- Two conduits cross from a robot's turning column to its link arm. This piece holds their clamps out from the column's side.
- Datum: the middle between two M10 threads, 68 mm apart on a level line, in a flat upright pad 116 mm wide. The pad reaches 21 mm below the threads and 22 mm above.
- Clamp for the 48 mm conduit: foot 102 × 40 mm, centre 148 mm out and 27 mm to one side, two M8 screws 82 mm apart.
- Clamp for the 62 mm conduit: foot 116 × 40 mm, centre 228 mm out and 27 mm to the other side, two M8 screws 96 mm apart.
- Both feet lie with their long side pointing outward, 40 mm above the threads.
- Load: 200 N from each conduit, up or down, with every swing.
- 400 a year; coolant splash.

The clamps hang far out, so bending at the pad decides the thickness. Two pulls of 200 N give 200 × (0.148 + 0.228) = 75 N m. The weakest section is across the two 11 mm screw holes, where a strip 110 mm wide and 8 mm thick sees 75,000 / (88 × 8²/6) = 80 MPa. A 6 mm strip would see 142 MPa and sag 2.4 times as far, and the load reverses with each swing.

The shelf is one strip of S235, laser cut and bent once with a 12 mm inner radius, then painted. Its upright leg is 60 mm high and lies on the pad with two M10 screws. The level part reaches 290 mm out, 14 mm past the last clamp screw.

The two clamp feet overlap in the outward direction, so they must sit side by side. Together they take 94 mm of the 110 mm width.

The M8 threads are tapped straight into the 8 mm plate, so no nuts are needed underneath.

CAD program (CadQuery, mm):

```python
"""Clamp shelf. The origin is on the column's turning axis; the middle between the M10 threads, on the pad's face, is at (-50, -250, 385). Outward is -y, up is +z."""

import cadquery as cq

SHELF_PAD_Y, CLAMP_SHELF_Z, CLAMP_SHELF_T, CLAMP_SHELF_W, CLAMP_SHELF_END, CLAMP_SHELF_X = -250, 425, 8, 110, -540, -50
CONDUIT_D, DRESS_D = 48, 62
CLEARANCE = {10: 11}

SHELF_SCREWS = [(-34, 0), (34, 0)]
CLAMP_SCREWS = lambda d: [(0, -d / 2 - 17), (0, d / 2 + 17)]
SHELF_CLAMPS = ((CONDUIT_D, (CLAMP_SHELF_X - 27, -398, CLAMP_SHELF_Z)), (DRESS_D, (CLAMP_SHELF_X + 27, -478, CLAMP_SHELF_Z)))


def bent(plane, points, t, width):
    """A strip t thick, bent round its corner with an inner radius of 1.5 t."""
    inner = (CLAMP_SHELF_X, SHELF_PAD_Y - t, CLAMP_SHELF_Z - t)
    outer = (CLAMP_SHELF_X, SHELF_PAD_Y, CLAMP_SHELF_Z)
    return (
        plane.polyline(points).close().extrude(width / 2, both=True)
        .edges(cq.selectors.NearestToPointSelector(inner)).fillet(1.5 * t)
        .edges(cq.selectors.NearestToPointSelector(outer)).fillet(2.5 * t)
    )


SHELF_LINE = [
    (SHELF_PAD_Y, CLAMP_SHELF_Z - 60),
    (SHELF_PAD_Y, CLAMP_SHELF_Z),
    (CLAMP_SHELF_END, CLAMP_SHELF_Z),
    (CLAMP_SHELF_END, CLAMP_SHELF_Z - CLAMP_SHELF_T),
    (SHELF_PAD_Y - CLAMP_SHELF_T, CLAMP_SHELF_Z - CLAMP_SHELF_T),
    (SHELF_PAD_Y - CLAMP_SHELF_T, CLAMP_SHELF_Z - 60),
]

shelf = bent(cq.Workplane("YZ", origin=(CLAMP_SHELF_X, 0, 0)), SHELF_LINE, CLAMP_SHELF_T, CLAMP_SHELF_W)

# clearance for the M10 screws in the pad
shelf = (
    shelf.copyWorkplane(cq.Workplane("XZ", origin=(CLAMP_SHELF_X, SHELF_PAD_Y - CLAMP_SHELF_T, CLAMP_SHELF_Z - 40)))
    .pushPoints(SHELF_SCREWS)
    .hole(CLEARANCE[10], CLAMP_SHELF_T + 1)
)

# M8 threads for the clamps
for d, at in SHELF_CLAMPS:
    shelf = (
        shelf.copyWorkplane(cq.Workplane("XY", origin=at))
        .pushPoints(CLAMP_SCREWS(d))
        .hole(8, CLAMP_SHELF_T + 1)
    )

result = shelf
```
